The last segment of a robot's leg. It slides over the shin's end and guides a sprung rubber sole that senses the floor. Datum: ankle centre, x toward the sole, in mm.

- Shin: 18.5 across where it meets this part at x 4.5. Its spigot is 14.6 across, with a flat 4.8 below the axis, and ends at x 26. It has a 1.6 pilot hole in the flat at x 10.5.
- Plunger: flange 9.6 × 2, its back at x 27.5 when extended; shaft 7 across; travel 1.5 inward. It must not fall out.
- Rubber pad: 11.4 across from x 43. The sole is a ball of radius 8 centred at x 44.5, or 43 when pressed in.
- The leg leans up to 40° in walking, and only rubber may touch the floor.
- Load: 6.4 N on the sole. Some dust.
- 240 a year.

Only rubber may touch the floor at a lean of 40°, and that fixes the lower end. The rim stops at x 46 with a radius of 7.1 mm. With the sole pressed in it stays 8 − (3 × cos 40° + 7.1 × sin 40°) = 1.1 mm off the floor.

The inside is stepped. A socket takes the spigot with 0.3 mm of play on the round, and one screw draws the two flats together, so the tip can't turn. Next comes room for the plunger's flange, then a shoulder at x 29.5 that keeps the plunger in, and a 7.4 mm guide for its shaft. The last bore is 12.2 mm wide and surrounds the pad with 0.4 mm to spare.

The plunger goes in from the ankle end, before the tip is fitted, so no cap is needed. Nylon powder printing makes outside and steps in one piece. The screw's head is sunk into the wall.

CAD program (OpenSCAD, mm):

```openscad
// Tip.

$fn = 96;

CLEAR = 2.4;
SPOT = 4.6;
TIP_SKIN = [[4.5, 9.2], [10, 9.3], [19, 9.5], [32, 8.9], [42, 8.1], [46, 7.1]];  // its rim stays off the floor when the foot leans, so that the rubber sole bears alone
SPIGOT_D = 14.6;
SPIGOT_END = 26;
SPIGOT_FLAT = -4.8;
TIP_SCREW_X = 10.5;
FOOT_TRAVEL = 1.5;
PLUNGER_FLANGE = [9.6, 2];
PLUNGER_D = 7;
PAD_D = 11.4;
PAD_X = 43;

function grown(span, by) = [span[0] - by, span[1] + by];

module block(x, y, z) {
    translate([x[0], y[0], z[0]])
        cube([x[1] - x[0], y[1] - y[0], z[1] - z[0]]);
}

module round_x(d, x, y = 0, z = 0) {
    translate([x[0], y, z])
        rotate([0, 90, 0])
            cylinder(d = d, h = x[1] - x[0]);
}

module round_z(d, z, x = 0, y = 0) {
    translate([x, y, z[0]])
        cylinder(d = d, h = z[1] - z[0]);
}

// A smooth cubic curve through the points p, spaced by chord length t.
function chords(p) = [for (i = 0, s = 0; i < len(p);
    s = s + (i + 1 < len(p) ? norm(p[i + 1] - p[i]) : 0), i = i + 1) s];

function slope(p, t, a, b) = (p[b] - p[a]) / (t[b] - t[a]);

function bend(p, t, a, b, c) = (slope(p, t, b, c) - slope(p, t, a, b)) / (t[c] - t[a]);

// The slope at point a of the cubic through four points.
function end_slope(p, t, a, b, c, d) =
    slope(p, t, a, b) + (t[a] - t[b]) * (bend(p, t, a, b, c)
        + (t[a] - t[c]) * (bend(p, t, b, c, d) - bend(p, t, a, b, c)) / (t[d] - t[a]));

// Relaxes the inner tangents m until the curvature is continuous.
function relaxed(p, t, m, rounds = 40) = rounds == 0 ? m :
    relaxed(p, t, [for (i = [0 : len(p) - 1])
        i == 0 || i == len(p) - 1 ? m[i] :
            let (h = t[i] - t[i - 1], k = t[i + 1] - t[i])
            (3 * (k * slope(p, t, i - 1, i) + h * slope(p, t, i, i + 1))
                - k * m[i - 1] - h * m[i + 1]) / (2 * (h + k))
    ], rounds - 1);

function spline(p, steps = 16) =
    let (
        n = len(p) - 1,
        t = chords(p),
        m = relaxed(p, t, [for (i = [0 : n])
            i == 0 ? end_slope(p, t, 0, 1, 2, 3) :
            i == n ? end_slope(p, t, n, n - 1, n - 2, n - 3) :
            slope(p, t, i - 1, i + 1)])
    )
    [
        for (i = [0 : n - 1], j = [0 : steps - 1])
            let (u = j / steps, h = t[i + 1] - t[i])
            (1 + 2 * u) * pow(1 - u, 2) * p[i] + u * pow(1 - u, 2) * h * m[i]
                + u * u * (3 - 2 * u) * p[i + 1] + u * u * (u - 1) * h * m[i + 1],
        p[n]
    ];

// Revolved about x from points of [x, radius].
module turned_x(points) {
    rotate([0, 90, 0])
        rotate_extrude()
            polygon([for (q = points) [q[1], q[0]]]);
}

// The screw draws the flats together; the play is on the round.
module keyed_spigot(play, x) {
    difference() {
        round_x(SPIGOT_D + 2 * play, x);
        block(grown(x, 1), [-10, 10], [-10, SPIGOT_FLAT]);
    }
}

PLUNGER_X = SPIGOT_END + FOOT_TRAVEL;  // the back of the plunger's flange
TIP_SEAT = -6.6;

start = TIP_SKIN[0][0];
end = TIP_SKIN[len(TIP_SKIN) - 1][0];
stop = PLUNGER_X + PLUNGER_FLANGE[1];
guide = PLUNGER_D / 2 + 0.2;
skirt = PAD_D / 2 + 0.4;

difference() {
    turned_x(concat(
        [[start, 0]],
        spline(TIP_SKIN),
        [
            [end, skirt],
            [PAD_X - FOOT_TRAVEL - 0.6, skirt],
            [PAD_X - FOOT_TRAVEL - 0.6, guide],
            [stop + 0.3, guide],
            [stop, guide + 0.3],
            [stop, PLUNGER_FLANGE[0] / 2 + 0.4],
            [start + 1, PLUNGER_FLANGE[0] / 2 + 0.4],
            [start + 1, 0]
        ]
    ));
    keyed_spigot(0.3, [start - 1, SPIGOT_END + 0.4]);
    round_z(CLEAR, [-10, 0], TIP_SCREW_X);
    round_z(SPOT, [-12, TIP_SEAT], TIP_SCREW_X);
}
```
